Base of an 85 kg outdoor robot's hull; 200 a year. Millimetres: x along, y across, z up from its underside.

It fits inside a skin 596 × 266, 253 high, with corners cut from (255, 133) to (298, 99). Two 8 kg batteries stand on it. Four steel wheel plates are welded to it at x ±172. So are 20 mm square steel tubes: across the floor at x −227, −117, −91.5, 149 and 227, and along it at y ±123, between x ±107. The batteries stand between the tubes at −91.5 and 149.

Both ends:
- bumper, M6: y ±25 and ±75, z 40
- bumper lead, 8 mm hole: z 61
- skin, M4: y ±20 and ±80, z 238
- top cover, M5: (±280, ±60), z 253

+x end:
- dock guide, M6: z 109 and 187; its 19.4 mm bosses: z 132 and 164
- M4 units: y ±55, z 53 and 161; y 50, z 176 and 226; y −50, z 177 and 225; floor (265, ±69)

−x end:
- M12 × 1 probe: z 96
- M4 unit: z 119 and 221

Leaked water must drain. Save weight at −x.

The wheel plates are steel and welded on, so the pan is S235 too. One 3 mm blank, laser-cut and folded, gives the floor, both end walls and a 32 mm lip on top of each wall, which takes the cover's screws.

The end walls are only 192 mm wide, so they stay inside the skin's cut corners. The floor follows those corners.

Three millimetres would hold only three turns of an M6 thread, so the bumper and guide holes are 8.7 mm for pressed-in nuts. The units get 4 mm holes for pressed studs. The probe's fine M12 × 1 thread is tapped straight into the wall.

Two windows of 62 × 156 mm lighten the −x wall by about 0.45 kg: 2 × 62 × 156 × 3 mm³ of steel. The strip between them carries the unit there. Five 8 mm holes along one side drain the floor between the tubes, but not the gap from x −107 to −101.5. It is closed at both ends and would hold water 20 mm deep: 5.5 × 226 × 20 mm³, about 25 cm³. It is too narrow for an 8 mm hole, so it is filled with sealant up to the tubes' tops once the frame is welded and painted. The sealant is a two-part one: at this depth, one that cures from the air would stay soft inside for weeks. It adds about 35 g, at 1.4 g/cm³.

CAD program (build123d, mm):

```python
"""Floor pan. The origin is on the ground under the robot's middle, so the pan's underside is at z = 90."""

from functools import cache
from build123d import *

CLINCH = {4: (5.4, 7.9, 2), 6: (8.7, 11, 4)}  # self-clinching nuts: shank, body, height
RIVET_HOLE = 7
BUSH_HOLE = 8
HULL_X, HULL_Y, HULL_CUT_X, HULL_CUT_Y, SKIN = 300, 135, 256, 100, 2
FLOOR_Z, HULL_TOP, PAN_T, END_WALL_Y = 90, 343, 3, 96
FRAME_Y, FLOOR_TOP, WALL_X = HULL_Y - SKIN, FLOOR_Z + PAN_T, HULL_X - SKIN - PAN_T
PAN_LIP = 32
WALL_WINDOW, WALL_WINDOW_AT = (62, 156), (49, 232)  # the windows lighten the -x end
DRAIN_XS, DRAIN_Y = (-255, -172, 188, 255), 86  # one in each wide cell between the floor's tubes; the fifth, added below, lies between the batteries. The narrow gap at x = -104 is filled with sealant after painting
END_SCREW_YS = (20, 80)
END_SCREW_Z = 328
LOW_SONAR_Z = 186
BUMPER_SCREW_YS = (25, 75)
BUMPER_SCREW_Z = 130
BUMPER_LEAD_Z = 151
GUIDE_Z = 238
GUIDE_SCREWS = [(0, -39), (0, 39)]
CONTACT_Z = 16
CONTACT_BUSH = 20
LIP_SCREW = (280, 60)
BATTERY_XS = (-24.5, 82)
DRIVER_Y, DRIVER_Z, DRIVER_EARS = 55, 197, 54
UPPER_Z, CONVERTER_X, CONVERTER_EARS, POWER_Y, POWER_EARS = 291, 265, 69, 50, 25
SAFETY_Z = 260
SAFETY_EARS = 51
IMU_EARS = 24


def frame(origin, z=(0, 0, 1), x=None):
    """A place whose z axis points out of the face."""
    return Location(Plane(origin, x_dir=x, z_dir=z))


def on(points, z=0, down=False):
    return [frame((x, y, z), (0, 0, -1 if down else 1), (1, 0, 0)) for x, y in points]


def both_sides(points):
    """The half outline, and its mirror image about the y axis."""
    return [*points, *[(-p[0], *p[1:]) for p in reversed(points)]]


def outline(points):
    """A sketch through corners (x, y) or (x, y, radius)."""
    corners = [tuple(p[:2]) for p in points]
    if sum(a[0] * b[1] - a[1] * b[0] for a, b in zip(corners, corners[1:] + corners[:1])) < 0:
        corners.reverse()
    with BuildSketch() as sketch:
        Polygon(*corners, align=None)
        for x, y, radius in [p for p in points if len(p) > 2]:
            fillet(sketch.vertices().sort_by_distance((x, y, 0))[0], radius)
    return sketch.sketch


def bent(points, thickness, radius):
    """The section of a bent sheet: the points run along one face, and the metal lies to their left."""
    path = [Vector(*p) for p in points]
    left = [Vector(a.Y - b.Y, b.X - a.X).normalized() for a, b in zip(path, path[1:])]
    near, far = [points[0]], [tuple(path[0] + left[0] * thickness)[:2]]
    for corner, a, b in zip(path[1:], left, left[1:]):
        inner, turns_left = corner + (a + b) * (thickness / (1 + a.dot(b))), a.cross(b).Z > 0
        near.append((corner.X, corner.Y, radius + thickness * turns_left))
        far.append((inner.X, inner.Y, radius + thickness * (not turns_left)))
    return outline([*near, points[-1], tuple(path[-1] + left[-1] * thickness)[:2], *reversed(far)])


def drill(places, diameter, depth):
    with Locations(*places):
        Hole(diameter / 2, depth)


ENDS = [Rot(0, 0, 180), Location()]


def end_face(y, z, x=HULL_X, out=1):
    return frame((x, y, z), (out, 0, 0), (0, out, 0))


END_SCREWS = [(s * y, END_SCREW_Z) for y in END_SCREW_YS for s in (-1, 1)]
GUIDE = end_face(0, GUIDE_Z)
CONTACTS = [(0, -CONTACT_Z), (0, CONTACT_Z)]
LOW_SONAR = end_face(0, LOW_SONAR_Z, -HULL_X, -1)
DRAINS = on([(x, DRAIN_Y) for x in (*DRAIN_XS, sum(BATTERY_XS) / 2)], FLOOR_TOP)
SAFETY_RELAY = end_face(0, SAFETY_Z, -WALL_X)
DRIVERS = [end_face(y, DRIVER_Z, WALL_X, -1) for y in (-DRIVER_Y, DRIVER_Y)]  # the units at y = -55 and 55 on the +x wall
CONVERTER = Pos(CONVERTER_X, 0, FLOOR_TOP)
CONTACTOR, IMU = [end_face(y, UPPER_Z, WALL_X, -1) for y in (POWER_Y, -POWER_Y)]


def ears(place, reach, z=0):
    return [place * Pos(0, y, z) for y in (-reach, reach)]


def pair(x, y):
    return [(x, -y), (x, y)]


WALL_EARS = [*ears(CONVERTER, CONVERTER_EARS), *(e for at in DRIVERS for e in ears(at, DRIVER_EARS)), *ears(CONTACTOR, POWER_EARS), *ears(IMU, IMU_EARS), *ears(SAFETY_RELAY, SAFETY_EARS)]


@cache
def make_floor_pan():
    outer = WALL_X + PAN_T
    with BuildPart() as pan:
        section = bent(both_sides([(PAN_LIP - outer, HULL_TOP), (-outer, HULL_TOP), (-outer, FLOOR_Z)]), PAN_T, PAN_T)
        extrude(Plane.XZ * section, amount=FRAME_Y, both=True)
        corner = [(HULL_CUT_X - 1.5, FRAME_Y), (WALL_X - 5, HULL_CUT_Y + 4.8), (WALL_X - 5, END_WALL_Y), (HULL_X, END_WALL_Y)]
        plan = both_sides([*[(x, -y) for x, y in corner], *reversed(corner)])
        extrude(outline(plan), amount=HULL_TOP, mode=Mode.INTERSECT)
        drill([end * end_face(s * y, BUMPER_SCREW_Z, outer) for end in ENDS for y in BUMPER_SCREW_YS for s in (-1, 1)], CLINCH[6][0], PAN_T)
        drill([end * end_face(y, z, outer) for end in ENDS for y, z in END_SCREWS], CLINCH[4][0], PAN_T)
        drill([end * at for end in ENDS for at in on(pair(*LIP_SCREW), HULL_TOP)], RIVET_HOLE, PAN_T)
        drill([end * end_face(0, BUMPER_LEAD_Z, outer) for end in ENDS], BUSH_HOLE, PAN_T)
        drill(WALL_EARS, 4, PAN_T)
        drill([GUIDE * at for at in on(GUIDE_SCREWS, -SKIN)], CLINCH[6][0], PAN_T)
        drill([GUIDE * at for at in on(CONTACTS, -SKIN)], CONTACT_BUSH, PAN_T)
        drill([LOW_SONAR * Pos(0, 0, -SKIN)], 12, PAN_T)
        drill(DRAINS, BUSH_HOLE, PAN_T)
        with BuildSketch(*[Plane(end_face(s * WALL_WINDOW_AT[0], WALL_WINDOW_AT[1], -WALL_X, -1)) for s in (-1, 1)]):
            RectangleRounded(*WALL_WINDOW, 10)
        extrude(amount=PAN_T, mode=Mode.SUBTRACT)
    return pan.part


result = make_floor_pan()
```
